This is the output of a small strain wave reducer that rolls a robot's forearm, with 10 N m at peak. Counting from its output face inward, a tube's closed end bolts on at 0 (Ø30 recess 1.5 deep, six M3 and a 3 mm dowel on Ø23), a 30 mm lip seal runs at 3.5 to 7.5, a crossed roller bearing of 25 mm bore sits at 10 to 18 on a 0.3 mm shim (picked by measuring, 0.02 mm thicker than its gap), and a 2.5 mm plate at 18 carries the flexible cup, whose 2.3 mm boss has a 6 mm bore and six M3 screws on Ø12, reaching 5.5 mm past the plate. A washer on the same centre follows up to 28.5 mm, with a small bearing in it from 26 mm on; the cup must run true to the output bearing, in grease, and 800 are made a year.

Running true is the main demand, so everything that centres something sits on one piece of C45. The Ø30 seal track, the Ø25 bearing journal and a slender Ø6 pilot for the cup are ground in one holding. The pilot has only 0.005 mm of play in the cup's boss.

The shoulder lies at 9.7 mm and leaves the 0.3 mm for the shim. No grinding wheel can reach into a plain sharp corner there, and the metal left in it would hold the shim, which has only 0.05 mm of room round the journal, off its seat. So the journal's foot has a relief groove 1 mm wide and 0.2 mm deep, from 9.7 to 10.7 mm, in which the wheel runs out. The pilot's foot needs none, as the plate's bore has a 0.3 mm bevel to clear it. The journal ends at 18 mm, where the plate lies solid on it, so the cup's screws clamp a closed stack, and the plate's rim only nips the bearing's inner ring, by the 0.02 mm that the shim is over its gap. The pilot ends at 25.4 mm, 0.6 mm short of the small bearing, which can float.

Both faces are tapped M3: six holes 7 mm deep on Ø23 for the tube, and six on Ø12 that run a little past the screws' 5.5 mm. The 18 mm body leaves solid steel between the two sets. One dowel hole, 0.02 mm under size, holds the pin.

CAD program (FreeCAD, mm):

```python
"""Roll hub."""

import math
import FreeCAD as App
import Part
from FreeCAD import Vector

FIT = 0.04
TIGHT = 0.02
CLOSE = 0.005
EDGE = 0.4  # lead-in of bores, pilots and shaft ends
WHEEL_RELIEF = (1, 0.2)  # width and depth of the groove at a journal's foot, in which the grinding wheel runs out
PITCH = {3: 0.5}
X = Vector(1, 0, 0)
Z = Vector(0, 0, 1)
POINT = math.tan(math.radians(20))  # 140 degree drills


def spun(points):
    """A solid of revolution about z from (radius, z)."""
    outline = [Vector(r, 0, z) for r, z in points]
    return Part.Face(Part.makePolygon(outline + outline[:1])).revolve(Vector(0, 0, 0), Z, 360)


def on_circle(z, pcd, count, start=0):
    """Points on a bolt circle."""
    angles = [math.radians(start + 360 * k / count) for k in range(count)]
    return [Vector(pcd / 2 * math.cos(a), pcd / 2 * math.sin(a), z) for a in angles]


def placed(shape, at, down=False):
    """Copies of a cutter at its places, turned over where the face looks down."""
    turn = App.Rotation(X, 180 if down else 0)
    return [shape.transformed(App.Placement(p, turn).toMatrix()) for p in at]


def tapped(d, depth):
    r, drill = d / 2, (d - PITCH[d]) / 2
    low = -depth - 2.5 * PITCH[d]
    return spun([(0, 0.01), (r, 0.01), (r, -depth), (drill, -depth), (drill, low), (0, low - POINT * drill)])


def reamed(d, depth):
    r, drill = d / 2, (round(d) - 0.2) / 2
    low = -depth - 0.8
    return spun([(0, 0.01), (r + 0.31, 0.01), (r, -0.3), (r, -depth), (drill, -depth), (drill, low), (0, low - POINT * drill)])


def make_roll_hub():
    """The reducer's output."""
    face, shoulder, top, pilot_top = -37.7, -28, -19.7, -12.3
    pcd, thread, dowel = 23, 3, 3
    body, journal, pilot = (30 - FIT) / 2, 25 / 2, (6 - CLOSE) / 2  # journal and flexspline's pilot are ground in one holding
    width, depth = WHEEL_RELIEF  # so that the shim lies flat on the shoulder

    # half the section, with every outer corner broken
    part = spun([
        (0, face),
        (body - EDGE, face),
        (body, face + EDGE),
        (body, shoulder - EDGE),
        (body - EDGE, shoulder),
        (journal - depth, shoulder),
        (journal - depth, shoulder + width),
        (journal, shoulder + width),
        (journal, top - EDGE),
        (journal - EDGE, top),
        (pilot, top),
        (pilot, pilot_top - EDGE),
        (pilot - EDGE, pilot_top),
        (0, pilot_top),
    ])

    # flexspline screws
    cuts = placed(tapped(3, 6.3), on_circle(top, 12, 6, 30))
    # link screws
    cuts += placed(tapped(thread, 7), on_circle(face, pcd, 6), down=True)
    # dowel holes
    cuts += placed(reamed(dowel - TIGHT, 5), on_circle(face, pcd, 1, 90), down=True)
    return part.cut(cuts)


result = make_roll_hub()
Part.show(result)
```
